- Connects a strain wave gear's output to the next link of a robot arm, so that the link can be removed with an open spanner.
- Datum: the face that meets the link.
- Link side: a spigot of 70 mm, 1.5 mm high, and ten standing M4 hexagon screws on an 83 mm circle, 360/11 degrees apart, with 9 mm washers 0.8 mm thick. In the eleventh place a radial screw, put in from the side once the link is twisted home, fixes the angle: its 7 mm head stands 0.8 mm proud of the datum, and is 4.5 mm wide there.
- Gear side: the gear's 70 mm ring lies 9.5 mm from the datum. Behind it are twelve M3 threads on a 62 mm circle, in six pairs, 11° either side of each pair's middle.
- A fixed ring, 86 mm in bore, begins 9.8 mm from the datum. The spanner needs 5 mm between it and the washers.
- On the axis: a wire tube's hub, a disc of 30 x 2.5 mm with a 17 mm sleeve and four M2.5 screws on 23 mm. It must not stand proud of the spigot's recess.
- The rim may be 94 mm across.
- Peak torque 107 N m. 3,000 a year.

The link has to come off past screws that stay in place, so the rim has keyholes. Each 9.4 mm hole passes a washer, and an 11° slot, 4.3 mm wide, leads the shank under it.

The spanner's lane sets the rim: 9.8 - 5 - 0.8 = 4 mm thick. It overhangs the hub by 10 mm, and C45 makes it three times as stiff as aluminium would. The flange is turned and drilled, its keyholes are milled, and it is blackened. Screws at 3.7 kN grip 10 x 3.7 kN x 0.12 x 41.5 mm = 184 N m, against 107.

The hub is 73.4 mm across, just inside the keyholes. A 1.5 mm collar centres it on the gear's ring. A 1.6 mm recess takes the spigot, and the M3 heads are sunk in its floor. A second recess takes the tube's hub flush. A 4.6 mm slot in the rim fits the angle screw's head.

The model, in FreeCAD:

```python
"""Large output flange. The face that meets the link lies at z = -67.5, and the gear is on its +z side."""

import math
import FreeCAD as App
import Part
from FreeCAD import Vector

PLAY = 0.02  # off the radius of a spigot
CLEAR = {3: 3.4}

tube = 7  # wire tube, outside
neck = 48.5  # output end and branch
out = 67.5  # to the output face
screw = 4  # coupling screws
lip = 4  # keyhole rim of a flange
hub_length = 9.5  # output flange
spline = 35  # circular spline, outside
spline_pitch = 31
bolts = 12  # screws in each of the gear's two circles

COUPLING_SCREWS, TWIST = 10, 11
SCREW_STEP = 360 / (COUPLING_SCREWS + 1)  # the position screw takes the eleventh place
HEAD_PASS, SHANK_PASS = 9.4, 4.3
SPIGOT, RECESS = 1.5, 1.6
KEY_SEAT = 1.6
KEY_SLOT = 4.6
COVER = 1.5
TUBE_DISC = 2.5

flange_r = neck - COVER
keyholes = flange_r - screw - 1.5
hub = keyholes - HEAD_PASS / 2 - 0.1
pilot = spline_pitch + 4
z_spline = hub_length - out


def polar(r, angle, z=0.0):
    return Vector(r * math.cos(math.radians(angle)), r * math.sin(math.radians(angle)), z)


def circle_of(r, count, first=0.0):
    return [polar(r, first + k * 360 / count) for k in range(count)]


def section(*corners):
    """An outline in the xz plane through (r, z) corners; a third number chamfers the corner."""
    points = [Vector(c[0], 0, c[1]) for c in corners]
    outline = []
    for i, c in enumerate(corners):
        p = points[i]
        if len(c) > 2:
            for q in (points[i - 1], points[(i + 1) % len(points)]):
                outline.append(p + (q - p).normalize() * c[2])
        else:
            outline.append(p)
    return Part.Face(Part.makePolygon(outline + outline[:1]))


def screw_angles():
    return [(k + 1) * SCREW_STEP for k in range(COUPLING_SCREWS)]


def keyhole_cutters(z):
    """The keyhole side of a coupling, in a rim whose face lies at z."""
    r_in, r_out = keyholes - SHANK_PASS / 2, keyholes + SHANK_PASS / 2
    start = polar(keyholes, 0, z) + polar(SHANK_PASS / 2, -90)
    end = polar(keyholes, TWIST, z) + polar(SHANK_PASS / 2, TWIST + 90)
    arcs = [Part.Arc(polar(r_out, 0, z), polar(r_out, TWIST / 2, z), polar(r_out, TWIST, z)),
            Part.Arc(polar(r_out, TWIST, z), end, polar(r_in, TWIST, z)),
            Part.Arc(polar(r_in, TWIST, z), polar(r_in, TWIST / 2, z), polar(r_in, 0, z)),
            Part.Arc(polar(r_in, 0, z), start, polar(r_out, 0, z))]
    slot = Part.Face(Part.Wire([a.toShape() for a in arcs])).extrude(Vector(0, 0, lip))
    head = Part.makeCylinder(HEAD_PASS / 2, lip, polar(keyholes, TWIST, z))
    return [c.rotated(Vector(0, 0, 0), Vector(0, 0, 1), a) for a in screw_angles() for c in (slot, head)]


def key_slot_cutters(z):
    """The slot is open at the flange's edge."""
    x = flange_r - KEY_SEAT
    return [Part.makeBox(2 * KEY_SEAT, KEY_SLOT, SPIGOT, Vector(x, -KEY_SLOT / 2, z)),
            Part.makeCylinder(KEY_SLOT / 2, SPIGOT, Vector(x, 0, z))]


def spline_spots():
    """The output screws stand in pairs."""
    return [polar(spline_pitch, (k + 0.5) * 720 / bolts + side * 11) for k in range(bolts // 2) for side in (-1, 1)]


def hub_spots():
    return circle_of(tube + 4.5, 4, 45)


def output_flange_section():
    z, bore, disc = -out, tube + 1.5, tube + 8.2
    return section((bore, z + RECESS + TUBE_DISC, 0.3), (disc, z + RECESS + TUBE_DISC), (disc, z + RECESS), (pilot, z + RECESS), (pilot, z, 0.3),
                   (flange_r, z, 0.3), (flange_r, z + lip), (hub, z + lip), (hub, z_spline + 1.5, 0.3), (spline + PLAY, z_spline + 1.5, 0.3),
                   (spline + PLAY, z_spline), (bore, z_spline))


def holes(spots, d, z, depth):
    """Cutters for like holes that go up from a face at z."""
    return [Part.makeCylinder(d / 2, depth, spot + Vector(0, 0, z)) for spot in spots]


def output_flange_holes():
    face = RECESS - out
    return (holes(spline_spots(), CLEAR[3], face, hub_length - RECESS)  # output screws
            + holes(spline_spots(), 6, face, 3.2)  # their heads
            + holes(hub_spots(), 2.5, face + TUBE_DISC, hub_length - RECESS - TUBE_DISC))  # tube hub screws, tapped


flange = output_flange_section().revolve(Vector(0, 0, 0), Vector(0, 0, 1), 360)
flange = flange.cut(keyhole_cutters(-out))
flange = flange.cut(key_slot_cutters(-out))
flange = flange.cut(output_flange_holes())

result = flange.removeSplitter()
Part.show(result)
```
